A steel box on a truck's mast holds lamp wiring, and its sloping top is still open. Design what closes it. The datum is the outer face of the box's rear wall, at that wall's top edge.
- The box is 300 mm wide outside, with walls of 4 mm.
- Its side walls' upper edges rise in a straight line, from 8 mm ahead of the datum at its height to 76 mm ahead and 90 mm higher. There they meet an upright steel plate.
- A square post of 40 mm stands against that plate, on the box's centreline, and passes up through the opening.
- It is never opened: the wiring is reached from below.
- It keeps falling dust and drips off the wiring. The connections inside are sealed on their own, so narrow gaps round the post are allowed.
- 200 a year.

Nobody opens it, so the lid is welded on and needs no hinge, screws or seal. A flat piece of 3 mm S235, laser-cut, is enough: it carries nothing, and it welds well to the box's 4 mm walls.

The slope runs 68 mm forward and 90 mm up, which is 112.8 mm along the edge. I cut the lid to 111.8 mm, so that it goes in with 1 mm to spare at the upright plate. Its width is the box's 300 mm.

The lid alone doesn't keep drips out. It starts 8 mm ahead of the datum, but the rear wall is only 4 mm thick, so a slit of 2.4 mm stays open along the lower edge, and whatever runs down the lid drips through it. So I have that edge MAG-welded over its whole 300 mm. The slit is narrower than the sheet is thick, and the bead bridges it without a backing strip. The top edge gets a continuous weld too, against the upright plate on both sides of the notch, where the lid leaves 0.6 mm. Only the narrow gaps round the post stay open.

The post passes through a notch that is open toward the plate, so the lid slides in from behind with the post already standing. The notch is 42 mm wide, 1 mm more than the post on each side. It begins 44 mm up the slope, which leaves at least 1.5 mm behind the post.

The part in build123d (millimetres):

```python
"""Lamp box lid, drawn flat: its underside is z = 0, and x runs up the slope from the lower edge, which lies 8 mm ahead of the datum."""

import math
from build123d import *

CUT = Mode.SUBTRACT
TIE_X = 1250
POLE = 40
POLE_PLATE_T = 8
POLE_FACE = TIE_X - POLE_PLATE_T
ARM_T = 3
BOX_X, BOX_Y, BOX_Z, BOX_PEAK, BOX_T = 1166, 150, (1890, 2140), 2230, 4
LID_SLOPE = math.atan2(BOX_PEAK - BOX_Z[1], POLE_FACE - BOX_X - 2 * BOX_T)
LID_LENGTH = (BOX_PEAK - BOX_Z[1]) / math.sin(LID_SLOPE)


def about(middle, size):
    return middle - size / 2, middle + size / 2


def pane(x, y, r=0, mode=Mode.ADD):
    with Locations((sum(x) / 2, sum(y) / 2)):
        if r:
            RectangleRounded(abs(x[1] - x[0]), abs(y[1] - y[0]), r, mode=mode)
        else:
            Rectangle(abs(x[1] - x[0]), abs(y[1] - y[0]), mode=mode)


# Continuous welds close both ends: the slit of 2.4 at the rear wall, and the gap of 0.6 at the upright plate on both sides of the notch
with BuildPart() as lid:
    with BuildSketch():
        pane((0, LID_LENGTH - 1), (-BOX_Y, BOX_Y))
        pane((LID_LENGTH - (POLE + 1.5) / math.cos(LID_SLOPE), LID_LENGTH), about(0, POLE + 2), mode=CUT)
    extrude(amount=ARM_T)

result = lid.part
```
